We need the upper housing of a bench microplate reader, over mains parts and optics; 1,000 a year. In mm, x runs from the left, y from the front, z from the bench.

- Below, at z = 72.5: a rim, x 0 to 580, y -9 to 344 (left of x 114 its front is at y 0), and, 1 mm lower, the base's back edge, y 391, x 24 to 556.
- Front: a control panel (x 106 to 311) and a lid (x 311.5 to 402), each 111.5 deep, on a 20° slope. The lid turns 130° on 2.5 mm pins at y 113.7, z 215.4, over a cuvette well.
- Right: a drawer frame, y 41 to 191, z 88 to 137. The drawer runs out to x 577; its door folds down to z 88.
- Back: sockets, x 419 to 540, up to z 153.
- M3 screws: four up through the rim, at x, y = (135, -1), (400, -1), (566, 20) and (566, 320); two through the back wall into the base, at x 120 and 380, z 82; two into the sockets' plate, at x 435 and 525, z 159; four from inside into the control panel.

Height ends at 250. Expect 10 ml spills and 70% ethanol.

Mains parts inside call for a flame-retardant plastic, ABS V0. At 1,000 a year a mould pays, and gives seats and openings in one shot. Walls are 3.5 mm and lean 2 to 2.5° for the draw; the drawer's window needs a slide.

The right-hand part is a shelf only 87 mm high, so the drawer runs out above it. A dish in the shelf, 2.5 mm below the folded door, holds about 128 x 152 x 1.5 = 29 ml, more than one spill.

On the slope, a recess 2.8 mm deep and 297 mm long locates panel and lid, with 0.5 mm free at each end. The sprue is drilled out under the panel, where the hole is hidden.

Closed all round, the recess would let spills in. Its front edge would be at z 174.5, but the front edge of the well's opening is 0.7 mm lower, at z 173.8, so part of 10 ml spilt on panel or lid would run through the opening into the housing. So the recess is open in front of the lid, from x 311 to 402.5: its floor runs on down the 20° slope and out through the front at z 167.8, with 3.5 mm of wall under it. In front of the panel the step stays, and the groove at its foot leads to this way out. The groove's floor is at z 171.5, 2.3 mm below the well's opening, so the liquid leaves over the front of the slope. A lip round the opening won't do instead: the closed lid leaves room for only 1 mm, which is 0.3 mm above the front edge of a closed recess, and water heaps up higher than that before it runs over.

Two knuckles grip the hinge pins in 2.5 mm holes. Stops on top of them hold the lid at 130°. It stands upright at 90 + 20 = 110°, so at 130° its own weight keeps it open.

CAD program (build123d, mm):

```python
"""Cover."""

import math
from functools import cache
from build123d import *

ADD, CUT = Mode.ADD, Mode.SUBTRACT
sin, cos, tan = (lambda a, f=f: f(math.radians(a)) for f in (math.sin, math.cos, math.tan))
WALL, DRAFT, END_DRAFT, EDGE_R = 3.5, 2, 2.5, 4
SEAM = 72.5
MAIN_X, MAIN_Y, DECK_Z = (0, 428.5), (0, 344), 184
SHELF_X, SHELF_Y, SHELF_Z = (114, 580), (-9, 344), 87
HUMP_X, HUMP_Y, HUMP_Z = (24, 556), (218, 391), 173
DISH_X, DISH_Y, DISH_DEEP = (428.5, 557), (40, 192), 1.5
GROOVE_PITCH = 11.3
COVER_SCREWS, TAB_X, TAB_Z = [(135, -1), (400, -1), (566, 20), (566, 320)], (120, 380), 82
COVER_SPRUE = (298, 64)
SPRUE_D = 9
PORT_X, PORT_TOP = (419, 540), 153  # opening for the rear panel
SLOPE, BROW_Z, CONSOLE_V, SEAT = 20, 170.5, 136, 2.8
CONSOLE = Location((0, (BROW_Z - SEAM) * tan(DRAFT), BROW_Z), (SLOPE, 0, 0))
CROWN_V = (12.5, 124)
BEZEL_X, LID_X = (106, 311), (311.5, 402)
BEZEL_SCREWS = [(x, v) for x in (122, 298) for v in (34, 97)]
HINGE_V = 119
HINGE_H = 4.5
KNUCKLE_R = 4.5
PIN_D = 2.5
FIXED_KNUCKLES = [(313, 328), (386, 401)]
HINGE = (CONSOLE * Pos(0, HINGE_V, HINGE_H)).position
WELL_X = (315.5, 398)
WELL_Y = (20.5, 107)
SURROUND_Y = (41, 191)
SURROUND_Z = (88, 137)
BACK_SCREWS = [(435, 159), (525, 159)]


def mid(span):
    return sum(span) / 2


def grown(span, by):
    return span[0] - by, span[1] + by


def about(centre, size):
    return centre - size / 2, centre + size / 2


def moved(points, by):
    return [(x + by[0], y + by[1]) for x, y in points]


def box_points(x, y, r=0):
    return [(x[0], y[0], r), (x[1], y[0], r), (x[1], y[1], r), (x[0], y[1], r)]


def prism(outline, z, draft=0, on=Plane.XY):
    """An outline drawn from z[0] to z[1]; draft narrows it on the way."""
    solid = Solid.extrude_taper(outline, (0, 0, abs(z[1] - z[0])), draft) if draft else Solid.extrude(outline, (0, 0, abs(z[1] - z[0])))
    return (solid if z[1] > z[0] else solid.mirror(Plane.XY)).moved(on.location * Pos(0, 0, z[0]))


def rounded(points, r=0):
    """A face through points; a third number, or r, rounds that corner."""
    ring = [(Vector(p[:2]), (*p, r)[2]) for p in points]
    if sum(a.cross(b).Z for (a, _), (b, _) in zip(ring, ring[1:] + ring[:1])) < 0:
        ring.reverse()
    turns = []
    for k, (p, radius) in enumerate(ring):
        a, b = ((ring[j % len(ring)][0] - p).normalized() for j in (k - 1, k + 1))
        half = a.get_angle(b) / 2
        turns.append([p + a * radius / tan(half), p + (a + b).normalized() * (radius / sin(half) - radius), p + b * radius / tan(half)] if radius else [p])
    edges = []
    for turn, following in zip(turns, turns[1:] + turns[:1]):
        edges += [Edge.make_three_point_arc(*turn)] if len(turn) == 3 else []
        edges += [Edge.make_line(turn[-1], following[0])] if (turn[-1] - following[0]).length > 1e-6 else []
    return Face(Wire(edges))


def brick(x, y, z, r=0, draft=0, on=Plane.XY):
    return prism(rounded(box_points(x, y, r)), z, draft, on)


def block(x, y, z, r=0, draft=0, on=Plane.XY, mode=ADD):
    add(brick(x, y, z, r, draft, on), mode=mode)


def rod(at, d, z, draft=0, on=Plane.XY):
    high = abs(z[1] - z[0])
    plane = Plane((*at, z[0]), z_dir=(0, 0, z[1] - z[0]))
    return (Solid.make_cone(d / 2, d / 2 - high * tan(draft), high, plane) if draft else Solid.make_cylinder(d / 2, high, plane)).moved(on.location)


def bosses(points, d, z, draft=0, on=Plane.XY, mode=ADD):
    add([rod(at, d, z, draft, on) for at in points], mode=mode)


def holes(points, d, z, draft=0, on=Plane.XY):
    bosses(points, d, z, draft, on, CUT)


TAB_FACE = Plane((0, HUMP_Y[1] - (TAB_Z - SEAM) * tan(DRAFT), TAB_Z), (-1, 0, 0), (0, cos(DRAFT), sin(DRAFT)))
TAB_SCREWS = [(-x, 0) for x in TAB_X]
PANEL = Plane(TAB_FACE.from_local_coords((0, -TAB_Z, -WALL)), TAB_FACE.x_dir, TAB_FACE.z_dir)  # inside of the cover's back wall, seen from behind
on_panel = lambda points: [(-x, z) for x, z in points]


def slab(x, y, top, inset, way=1):
    """One block of the case: drafted walls from the seam up to the side view's corners in top, ends with rounded edges."""
    lean = lambda z: way * (z - SEAM) * tan(DRAFT)
    foot, (z0, r0), (z1, r1) = SEAM - way * 12, top[0], top[-1]
    side = rounded([(y[0] + lean(foot), foot), (y[0] + lean(z0), z0, r0), *top[1:-1], (y[1] - lean(z1), z1, r1), (y[1] - lean(foot), foot)])
    with BuildPart() as part:
        add(prism(Face(side.outer_wire().offset_2d(-inset)) if inset else side, grown(x, 5), on=Plane.YZ))
        for end, out in ((x[0] + inset, -1), (x[1] - inset, 1)):
            split(bisect_by=Plane((end, 0, SEAM), z_dir=(out * cos(END_DRAFT), 0, way * sin(END_DRAFT))), keep=Keep.BOTTOM)
        ends = [f for f in part.faces().filter_by(GeomType.PLANE) if abs(f.normal_at().X) > 0.9]
        fillet([e for f in ends for e in f.edges() if way * (e.center().Z - SEAM) > -6], EDGE_R - inset)
    return part.part


@cache
def cover_body(inset):
    peak = (CONSOLE * Pos(0, CONSOLE_V, 0)).position
    valley = peak.Y + (peak.Z - DECK_Z) * tan(SLOPE)
    slabs = [slab(MAIN_X, MAIN_Y, [(BROW_Z, 10), (peak.Y, peak.Z, 6), (valley, DECK_Z, 1), (DECK_Z, 8)], inset),
             slab(HUMP_X, HUMP_Y, [(HUMP_Z, 8), (HUMP_Z, 8)], inset), slab(SHELF_X, SHELF_Y, [(SHELF_Z, 10), (SHELF_Z, 5)], inset)]
    with BuildPart() as body:
        add(slabs)
        fillet(new_edges(*slabs, combined=body.part).filter_by_position(Axis.Z, SEAM - 6, DECK_Z), (WALL + inset) / 2)
        for way, draft in ((WALL, 0), (-DISH_DEEP, 10)):  # spill dish
            block(grown(DISH_X, inset), grown(DISH_Y, inset), (SHELF_Z - inset, SHELF_Z - inset + way), 2, draft, mode=CUT)
        with BuildSketch(Plane(CONSOLE).offset(-SEAT - inset)):  # recess for bezel and lid
            with Locations((mid((BEZEL_X[0], LID_X[1])), mid(CROWN_V) - 0.7)):
                Rectangle(LID_X[1] - BEZEL_X[0] + 1 + 2 * inset, CROWN_V[1] - CROWN_V[0] + 2.4 + 2 * inset)
            with Locations((mid((BEZEL_X[1], LID_X[1] + 0.5)), 0)):  # open in front of the lid: spills run out here, not into the well's opening
                Rectangle(LID_X[1] + 0.5 - BEZEL_X[1] + 2 * inset, 2 * CROWN_V[0])
        extrude(amount=5, dir=(0, 0, 1), mode=CUT)
    return body.part


def console_windows():
    return [brick(WELL_X, grown(WELL_Y, 0.3), (210, 160), 1, 0.6), brick((158, 286), (40, 104), (210, 160), 3, 0.6)]


def drawer_window():
    return brick(grown(SURROUND_Y, 1), (SURROUND_Z[0] - 0.8, SURROUND_Z[1] + 1), (MAIN_X[1] + 2, 418), 1, 1, Plane.YZ)


def rear_window():
    return prism(rounded([(PORT_X[0] - 3, 60), (PORT_X[1] + 3, 60), (PORT_X[1], PORT_TOP, 4), (PORT_X[0], PORT_TOP, 4)]), (-370, -400), on=Plane.XZ)


def knuckle(x, y, z):
    with BuildPart() as part:
        block(x, about(y, 2 * KNUCKLE_R), z, draft=0.6)
        fillet(part.edges().filter_by(Axis.X).group_by(Axis.Z)[-1], KNUCKLE_R - 0.4)
    return part.part


def knuckle_hollows():
    return [brick(grown(x, -WALL), about(HINGE.Y, 4.6), (HINGE.Z - 16, HINGE.Z + 2), 1, 1) for x in FIXED_KNUCKLES]


drilled = True

with BuildPart() as cover:
    add(cover_body(0))
    add(cover_body(WALL), mode=CUT)
    add([rod(at, 10.5, (SHELF_Z, SEAM), 1) & cover_body(WALL / 2) for at in COVER_SCREWS])
    split(bisect_by=Plane.XY.offset(SEAM))
    holes(COVER_SCREWS, 4, (SEAM, SEAM + 9.5))
    add([*console_windows(), drawer_window(), rear_window()], mode=CUT)
    grooves = [HUMP_X[1] - 16 - k * GROOVE_PITCH for k in range(45)]
    add([brick(about(x, 2.5), (351, 400), (HUMP_Z + 0.1, HUMP_Z - 1.4), draft=5) for x in grooves], mode=CUT)
    for x, v in (((18, 76), (13.5, 22.5)), ((22, 97), (102, 123))):  # seats for the two name plates
        block(x, v, (0.1, -0.5), 1, 30, Plane(CONSOLE), CUT)
    ledge = Plane(CONSOLE).offset(-SEAT - 1)
    add([knuckle(x, HINGE.Y, (HINGE.Z - 12, HINGE.Z + KNUCKLE_R)).split(ledge) for x in FIXED_KNUCKLES])
    add(knuckle_hollows(), mode=CUT)
    stop = rounded(moved([(0.55, 2.5), (0.6, 7), (3.2, 7), (4.3, 1), (2.6, 2.5)], (HINGE.Y, HINGE.Z)))
    add([prism(stop, about(mid(x) + inward, 11), on=Plane.YZ) for x, inward in zip(FIXED_KNUCKLES, (1.5, -1.5))])  # the open lid leans on these
    if drilled:
        for x in FIXED_KNUCKLES:
            holes([(HINGE.Y, HINGE.Z)], PIN_D, x, on=Plane.YZ)
        holes(BEZEL_SCREWS, 3.6, (0, -8), on=Plane(CONSOLE))
        holes(TAB_SCREWS, 4, (1, -5), on=TAB_FACE)
        holes(on_panel(BACK_SCREWS), 4, (-1, 5), on=PANEL)
        holes([COVER_SPRUE], SPRUE_D, (170, 210))

result = cover.part
```
